Between the copper and the iron at the front of a stepper motor's stator, something must insulate the slots and guide the wire. Zero is the stack's front face, on the motor's axis. The stack is 43 ±0.45 mm long, and its rear half is lined from the other end by sleeves of the same depth. It has eight poles, 4.2 mm wide and 45° apart; the slots run from 14.35 mm from the axis to an octagonal back, 19 mm out behind the poles and 20.5 mm at the slots' middles, with 1.5 mm mouths for the winding nozzle.

Each pole takes a coil of 0.4 mm wire, between 15.35 and 18.25 mm out. Links between coils run round at 18 mm, from 4.05 to 5.2 mm ahead of the stack. The metal cover's cavity is octagonal, 39.2 mm across flats narrowing to 38.5 mm, and 6.5 mm deep. At assembly a magnetised 25.85 mm rotor, held by its shaft in a guided collet, is lowered through into the 26 mm bore. The copper may reach 130 °C. Yearly need: 100,000.

Thin, deep sleeves that stay stiff beside hot copper suggest glass-filled nylon, injection moulded in one piece.

Eight sleeves with 0.8 mm walls reach 21.25 mm into the slots, a quarter of a millimetre short of the middle of a 43 mm stack. In the shortest stack, 42.55 mm, only 0.05 mm is left between them and the rear lining, so they must not be moulded longer than drawn. They taper by 0.5° inside and out, which releases the mould and keeps the wall even. Their mouths stay open for the nozzle. Over each pole's end lies a 0.8 mm saddle with rounded edges, so the wire doesn't turn on a sharp corner.

Lips 3.8 mm high hold the coils off the bore. Inside they open from 26.2 mm to 27 mm, a funnel that brings the rotor to within 0.175 mm of the axis. The bore allows only 0.075 mm, so the collet must do the rest.

Eight 1 mm pins on a 34.5 mm circle keep the links from slipping inward. Outside them a rim rises to 5.5 mm; the highest link tops out at 5.4 mm, so the rim stands between it and the cover's wall.

The part in build123d (millimetres):

```python
"""Front insulator. The links from coil to coil lie behind its pins, inside its raised rim."""

from math import cos, radians, sin, tan
from build123d import *

frame = 42
length = 60
cap = 8.5
stack = length - 2 * cap
draft_out = 1
trough = 6.5
poles = 8
pole_angle = 360 / poles
pole_w = 4.2
yoke = 2
slot_back = frame / 2 - yoke
shoe_back = 14.35
slot_r = 0.5
mouth_w = 1.5
liner = 0.8
liner_play = 0.05
liner_draft = 0.5
sleeve = stack / 2 - 0.25
rim_af, rim_in_af = 38.2, 36.5
rim_h = 3.8
rim_r = 1
guard_h = 5.5  # at the front the rim rises between the links and the cap
lip_bore_d, lip_funnel = 26.2, 6  # the lips lead the rotor toward the bore
lip_back = 15.35
saddle_r = 0.5
post_step = 0.05  # round the foot of a pin
hook_d, hook_circle = 1, 34.5  # front pins, which hold the links
film_t = 0.25
film_play = 0.2
pin_h = trough - film_t - film_play
wire_d = 0.4
wire_pitch = 0.44  # over the enamel, which isn't drawn
rows = 6
first_row = 15.55
UP = (Align.CENTER, Align.CENTER, Align.MIN)


def turned(x, y, angle):
    a = radians(angle)
    return (x * cos(a) - y * sin(a), x * sin(a) + y * cos(a))


def lean(height, draft):
    return height * tan(radians(draft))


def octagon(across_flats, corner_r=0):
    with BuildSketch() as outline:
        RegularPolygon(across_flats / 2, poles, major_radius=False, rotation=pole_angle / 2)
        if corner_r:
            fillet(outline.vertices(), corner_r)
    return outline.sketch


def slot_outline(inset=0.0, corner_r=slot_r):
    """A winding slot without its mouth, centred on +X."""
    half = pole_angle / 2
    side, back, shoe = pole_w / 2 + inset, slot_back - inset, shoe_back + inset
    root = turned((shoe - side * sin(radians(half))) / cos(radians(half)), side, -half)
    heel = turned(back, side, -half)
    with BuildSketch() as outline:
        Polygon(root, heel, (back / cos(radians(half)), 0), (heel[0], -heel[1]), (root[0], -root[1]), align=None)
        fillet(outline.vertices(), corner_r)
    return outline.sketch


def slot_plug():
    """The outside of one slot's sleeve, which narrows toward the middle of the stack."""
    with BuildPart() as plug:
        extrude(slot_outline(liner_play, slot_r + 0.2), sleeve, dir=(0, 0, -1), taper=liner_draft)
    return plug.part


def insulator_body(post_circle, post_w):
    """What both insulators share: a sleeve and a post for each slot, a saddle and a lip for each pole, and the rim. z = 0 lies on the end of the stack."""
    depth = rim_h + sleeve
    between_poles = PolarLocations(0, poles, pole_angle / 2).locations
    with BuildPart() as post:
        with BuildSketch(Plane.XY.offset(-sleeve)):
            SlotCenterPoint((frame / 2, 0), (post_circle / 2, 0), post_w + 2 * lean(depth, liner_draft))
        extrude(amount=depth, taper=liner_draft)
    with BuildPart() as room:
        with BuildSketch(Plane.XY.offset(rim_h)):
            add(slot_outline(liner_play + liner - lean(rim_h, liner_draft), 0.3))
        extrude(amount=-depth, taper=liner_draft)
        with BuildSketch(Plane.XY.offset(rim_h)):
            with Locations((shoe_back, 0)):
                Rectangle(3, mouth_w + 2 * lean(depth, liner_draft))
        extrude(amount=-depth, taper=liner_draft)
        add(post.part, mode=Mode.SUBTRACT)
    with BuildPart() as winding_seat:
        extrude(Pos(0, 0, rim_h) * octagon(rim_in_af, 0.5), liner - rim_h, taper=liner_draft)
        extrude(Pos(0, 0, liner) * octagon(2 * lip_back), rim_h, taper=liner_draft, mode=Mode.SUBTRACT)
        with Locations(*between_poles):
            add(post.part, mode=Mode.SUBTRACT)
    with BuildPart() as saddle_edges:
        side = pole_w / 2 + liner_play + liner
        with BuildSketch(Plane.YZ.offset(first_row - wire_d / 4)):
            with Locations((0, liner - saddle_r)):
                Rectangle(2 * (side + saddle_r), 2 * saddle_r, align=(Align.CENTER, Align.MIN))
                RectangleRounded(2 * (side + 0.03), 2 * (saddle_r + 0.03), saddle_r, mode=Mode.SUBTRACT)
        extrude(amount=(rows - 1) * wire_pitch + wire_d / 2)
    with BuildPart() as part:
        extrude(octagon(rim_af, rim_r), rim_h, taper=liner_draft)
        Cone(lip_bore_d / 2, lip_bore_d / 2 + lean(rim_h, lip_funnel), rim_h, align=UP, mode=Mode.SUBTRACT)
        add(winding_seat.part, mode=Mode.SUBTRACT)
        with Locations(*between_poles):
            add(slot_plug())
            add(room.part, mode=Mode.SUBTRACT)
        with PolarLocations(0, poles):
            add(saddle_edges.part, mode=Mode.SUBTRACT)
    return part.part


def pin(across, height):
    with BuildPart() as part:
        with Locations((0, 0, rim_h)):
            Cone(across / 2, across / 2 - lean(height - rim_h, draft_out), height - rim_h, align=UP)
    return part.part


with BuildPart() as guard:
    extrude(octagon(rim_af, rim_r), guard_h, taper=liner_draft)
    extrude(Pos(0, 0, guard_h) * octagon(rim_in_af + 2 * lean(guard_h - rim_h, liner_draft), 0.5), -guard_h, taper=liner_draft, mode=Mode.SUBTRACT)
    split(bisect_by=Plane.XY.offset(rim_h))
with BuildPart() as part:
    add(insulator_body(hook_circle, hook_d + 2 * post_step))
    add(guard.part)
    with PolarLocations(hook_circle / 2, poles, pole_angle / 2):
        add(pin(hook_d, pin_h))

result = part.part
```
